A drone's arm slides over a thin spigot on the hub, and this piece finishes the spigot's open end: it guides the arm on, holds the hub's half of the electrical connector and keeps an M4 nut ready for the arm's thumb screw. With x outward from the hub beam's end, the spigot ends at x = 50 mm, is 34.6 x 46.6 mm outside and 33.4 x 45.4 mm inside, and the arm's bore is 34.8 x 46.8 mm; the nut (7 mm across flats, 3.2 mm high) sits at x = 37 mm against the inside of the top wall, and the screw's tip passes 0.7 mm beyond it. The connector's flange seats at x = 53 mm, with a 22 x 14 mm body reaching 8 mm back and 2.2 mm tapping screws 14.5 mm above and below centre, and a foam ring 3.2 mm wide presses round it; 800 are needed a year, for use in rain and dust.

The piece has to plug a thin tube, lead another tube over it and trap a nut that nobody can reach later. The nut pocket opens upward while the connector seat faces outward. At 800 a year I print it in PA12 powder, which needs no slides for that.

A 6 mm long collar of 33.2 x 45.2 mm enters the spigot with 0.1 mm all round for adhesive. Beyond the spigot's end the outside tapers at 20° over 3 mm, so the arm finds its way with about 1 mm of error on each side.

A tongue 11 mm wide reaches back under the top wall. Its 7.3 mm hexagon keeps the nut from turning, and the spigot's wall closes the pocket from above. The clamping force therefore passes from nut to metal, and the plastic only holds the nut in place. Below the nut is a blind clearance for the screw's tip.

The front wall is 1.2 mm thick and flat for the foam. Two bosses behind it give the connector's screws 5.6 mm deep pilots.

CAD program (CadQuery, mm):

```python
"""Spigot nose. Leads the arm onto the spigot, and carries the socket and the thumb screw's nut."""

from math import cos, radians
import cadquery as cq

M4 = 4
ST22_PILOT = 1.75
ARM_W, ARM_H, ARM_R = 36, 48, 5
ARM_WALL, BOND = 0.6, 0.1  # an arm first bends at about 95 Hz, and the rotors reach 59 Hz
SLEEVE = ARM_WALL + BOND
STUB_OUT = 50
NOSE_END = 53
LOCK_X = 37
LOCK_NUT = (7, 3.2)
MATE = (14, 22)  # the arm connector stands on end
MATE_HOLES = [(0, 14.5), (0, -14.5)]
BULKHEAD_T = 1.2
LOCK_NUT_Z = ARM_H / 2 - SLEEVE - ARM_WALL - LOCK_NUT[1]


def rounded(l, w, r):
    return cq.Sketch().rect(l, w).vertices().fillet(r)


def arm_section(inset, x0, x1, taper=0):
    section = rounded(ARM_W - 2 * inset, ARM_H - 2 * inset, ARM_R - inset)
    return cq.Workplane("YZ", origin=(x0, 0, 0)).placeSketch(section).extrude(x1 - x0, taper=taper)


nose = (
    arm_section(2 * SLEEVE, STUB_OUT - 6, STUB_OUT)
    .union(arm_section(SLEEVE, STUB_OUT, NOSE_END, taper=20))
    .cut(arm_section(2 * SLEEVE + 1, 0, NOSE_END - BULKHEAD_T))
)

# Tongue with the thumb screw's nut
tongue = LOCK_X - 6
tongue_z = LOCK_NUT_Z - 3
nose = nose.union(
    cq.Workplane("XY", origin=(tongue, 0, tongue_z)).box(
        NOSE_END - 1 - tongue, 11, ARM_H / 2 - 2 * SLEEVE - tongue_z, centered=(False, True, False)
    )
)
nut = (
    cq.Workplane("XY", origin=(LOCK_X, 0, LOCK_NUT_Z))
    .polygon(6, (LOCK_NUT[0] + 0.3) / cos(radians(30)))
    .extrude(ARM_H - LOCK_NUT_Z)
)
screw = (
    cq.Workplane("XY", origin=(LOCK_X, 0, LOCK_NUT_Z - 1.8))
    .circle((M4 + 0.6) / 2)
    .extrude(ARM_H - LOCK_NUT_Z + 1.8)
)
nose = nose.cut(nut).cut(screw)

# Window and screw bosses behind the end face
end = cq.Workplane("YZ", origin=(NOSE_END, 0, 0))
bosses = end.pushPoints(MATE_HOLES).circle(4.6 / 2).extrude(-6.5)
pilots = end.pushPoints(MATE_HOLES).circle(ST22_PILOT / 2).extrude(-5.6)
window = end.placeSketch(rounded(MATE[0] + 0.4, MATE[1] + 0.4, 1)).extrude(-3)
nose = nose.union(bosses).cut(pilots).cut(window)

result = nose
```
